In a small servo this part joins the bottom cover to a gear deck 9.6 mm higher, and it must carry off about 0.5 W from the motor through an eight-minute flight. Both neighbours are 23×12 mm with 1 mm corners and enter it by two lips, 15.6×10.64 outside and 0.8 high; x runs from the case's middle, and the deck alone locates the 8 mm motor at x 4.175, by a ring 9.8 across and 0.8 deep. The motor spans from 0.6 above the lower face to 1 beyond the upper, a 7 mm square sensor with its wires hangs at x −5.8, four 1.2 mm screws pass at 20.4×9.4, and a grommet neck 4.7 wide at the −x end must be held down 0.375 above the lower face; 20,000 a year.

Heat decides the material: aluminium 6063-T6 spreads the motor's 0.5 W over the whole band, where plastic would hold it in. The outline and the sensor room are the same from end to end, so an extruded section gives them cheaply, and only the ends, bore, notch and holes are cut.

The motor's bore is 8.2 mm. The 0.1 mm gap all round takes heat-conducting adhesive and keeps the bore from fighting the deck over the motor's position. A 1 mm web parts the motor from the sensor room, whose outer walls are 1.3 mm. Beside the motor the metal is 1.9 mm thick.

Both ends are rebated 1 mm deep for the 0.8 mm lips, with 0.06 mm of play a side, and widened to 10.2 mm round the motor, which at the top takes the deck's ring. The screw holes are 1.3 mm. A shallow notch at the lower edge presses on the grommet. The surface is clear anodised.

The model, in build123d:

```python
"""Middle case. Its lower face lies at z = 3.2, its upper face at z = 12.8."""

from build123d import *

CASE_L, CASE_W, CASE_R = 23, 12, 1
MIDDLE_Z = 3.2
DECK_Z = 12.8
WALL = 1.3
LEAD_IN = 0.3
LIP_L = 15.6
LIP_T = 0.62
LIP_R = 1.1
LIP_PLAY = 0.06  # a side
REBATE_H = 1
SCREW_PITCH_X, SCREW_PITCH_Y = 20.4, 9.4
SCREW_CLEAR = 1.3
SCREW_BOSS_R, ROOM_R = 1.5, 0.5
STAGES = [(0.15, 10, 43), (0.15, 12, 52), (0.3, 9, 23), (0.3, 10, 30)]
CENTRES = [m * (pinion + wheel) / 2 for m, pinion, wheel in STAGES]
OUTPUT_X = -5.8
MIDDLE_X = OUTPUT_X + CENTRES[3]
MOTOR_X = MIDDLE_X + CENTRES[0]
MOTOR_D = 8
MOTOR_BORE, MOTOR_RING_R = 8.2, 5.1  # in the middle case; heat-conducting adhesive fills the gap
LEAD_Z = 2.5
NOTCH_W, NOTCH_H = 5, 2.15
DOWN = (Align.CENTER, Align.CENTER, Align.MAX)


def level(z):
    return Plane.XY.offset(z)


def corners():
    return GridLocations(SCREW_PITCH_X, SCREW_PITCH_Y, 2, 2)


def room_outline(z, wall=WALL):
    """The inside of a case part, between its four screw bosses."""
    with BuildSketch(level(z)) as outline:
        Rectangle(CASE_L - 2 * WALL, CASE_W - 2 * wall)
        with corners():
            Circle(SCREW_BOSS_R, mode=Mode.SUBTRACT)
        fillet(outline.vertices(), ROOM_R)
    return outline.sketch


def lip_span(wall=WALL):
    return CASE_W - 2 * (wall - LIP_T)


def joint_outline(z, play=0, wall=WALL):
    """The outside of the lips of a stepped joint; with play, their rebate."""
    with BuildSketch(level(z)) as outline:
        RectangleRounded(LIP_L + 2 * play, lip_span(wall) + 2 * play, LIP_R + play)
    return outline.sketch


def sensor_room():
    """The inside of a case part, up to the ring round the motor."""
    with BuildSketch() as outline:
        add(room_outline(0))
        with Locations((MOTOR_X, 0)):
            Circle(MOTOR_RING_R, mode=Mode.SUBTRACT)
        split(bisect_by=Plane.YZ.offset(MOTOR_X - MOTOR_D / 2 + 0.2), keep=Keep.BOTTOM)
        fillet([v for v in outline.vertices() if v.X > 0], ROOM_R)
    return outline.sketch


def middle_section(bore):
    """The extruded section: a bore for the motor and a room for the sensor and the wires."""
    with BuildSketch() as section:
        RectangleRounded(CASE_L, CASE_W, CASE_R)
        add(sensor_room(), mode=Mode.SUBTRACT)
        with Locations((MOTOR_X, 0)):
            Circle(bore / 2, mode=Mode.SUBTRACT)
    return section.sketch


with BuildPart() as case:
    with BuildSketch(level(MIDDLE_Z)):
        add(middle_section(MOTOR_BORE))
    extrude(amount=DECK_Z - MIDDLE_Z)
    with BuildSketch(level(MIDDLE_Z), level(DECK_Z - REBATE_H)):  # rebates for the lips, widened round the motor
        add(joint_outline(0, LIP_PLAY))
        with Locations((MOTOR_X, 0)):
            Circle(MOTOR_RING_R)
    extrude(amount=REBATE_H, mode=Mode.SUBTRACT)
    with Locations((MOTOR_X, 0, DECK_Z - REBATE_H)):  # lead-in for the motor
        Cone(MOTOR_BORE / 2, MOTOR_BORE / 2 + LEAD_IN, LEAD_IN, align=DOWN, mode=Mode.SUBTRACT)
    with Locations((0, 0, DECK_Z)), corners():
        Hole(SCREW_CLEAR / 2)
    with Locations((WALL / 2 - CASE_L / 2, 0, LEAD_Z)):  # notch for the grommet
        Box(2 * WALL, NOTCH_W, NOTCH_H, mode=Mode.SUBTRACT)

result = case.part
```
